Hollow end boxes of a games table, made of thin glued boards, need a solid piece at each end that closes them and takes the screws of the side wall: 200,000 a year. Looking at the side wall, with the origin at the goal wall's back and the boards' lower edge, the room is 46 mm wide and 100 mm high; a sloping board cuts its outer upper corner from (30, 100) to (46, 60). Two 6 mm furniture screws enter 18 mm deep at (22, 29) and (22, 81), and each may be pulled with 100 N. A 3 mm wood screw comes through the goal wall at height 22, 11 mm from the side wall, and enters 16 mm. Toward the middle of the table, 84 mm are free, but only 50 mm right under the top board, where a screw head hangs 2.4 mm down.

The furniture screws go 18 mm deep, so I take 22 mm plywood, which leaves 4 mm beyond their tips. Plywood holds screws in its face and also in its edge, where the goal wall's screw enters and MDF would split more easily.

The outline fills the room exactly. All four boards of the box find a glue face on it, and it sets their angles while the glue dries.

Two 4 mm pilot holes run right through, so that the 6 mm screws cut their own thread. A pull of 100 N spreads over π × 6 × 18 = 339 mm², about 0.3 MPa.

The edge hole is 2 mm wide and 19 mm deep, in the middle of the thickness. It stops short of the nearest pilot hole. The profile and pilots are routed in one setting; the edge hole needs a jig.

CAD program (CadQuery, mm):

```python
"""End cheek. Closes an end unit, and takes the cabinet screws in its face."""

from math import cos, radians, sin, tan
import cadquery as cq

SIDE_Z = 98
SCREW_X, SCREW_ZS = 311, (127, 179)
PILOT_D = 4
GOAL_X, END_X, DECK_Z, KNEE_Z, SLOPE = 280, 344, 207, 160, 68
BOARD_T, CHEEK_T = 9, 22
TIE_Z, TIE_PILOT, TIE_DEPTH = 120, 2, 19  # a screw under the field ties each end cheek to the goal wall
POCKET_X, POCKET_W = GOAL_X + BOARD_T, END_X - GOAL_X - 2 * BOARD_T
SLOPE_W = (DECK_Z - KNEE_Z) / sin(radians(SLOPE))
DECK_W = END_X - GOAL_X - SLOPE_W * cos(radians(SLOPE))
DECK_MITRE, KNEE_MITRE = (BOARD_T * tan(radians(bend / 2)) for bend in (SLOPE, 90 - SLOPE))
PILOT_HOLES = [(SCREW_X - POCKET_X, z - SIDE_Z) for z in SCREW_ZS]
CHEEK_H = DECK_Z - BOARD_T - SIDE_Z
CHEEK_OUTLINE = [(0, 0), (POCKET_W, 0), (POCKET_W, KNEE_Z - KNEE_MITRE - SIDE_Z),
                 (DECK_W - BOARD_T - DECK_MITRE, CHEEK_H), (0, CHEEK_H)]

cheek = (
    cq.Workplane("XY")
    .polyline(CHEEK_OUTLINE)
    .close()
    .extrude(CHEEK_T / 2, both=True)
    .faces(">Z")
    .workplane(origin=(0, 0, 0))
    .pushPoints(PILOT_HOLES)
    .hole(PILOT_D)
)

tie_hole = (
    cq.Workplane("YZ", origin=(0, TIE_Z - SIDE_Z, 0))
    .circle(TIE_PILOT / 2)
    .extrude(TIE_DEPTH)
)

result = cheek.cut(tie_hole)
```
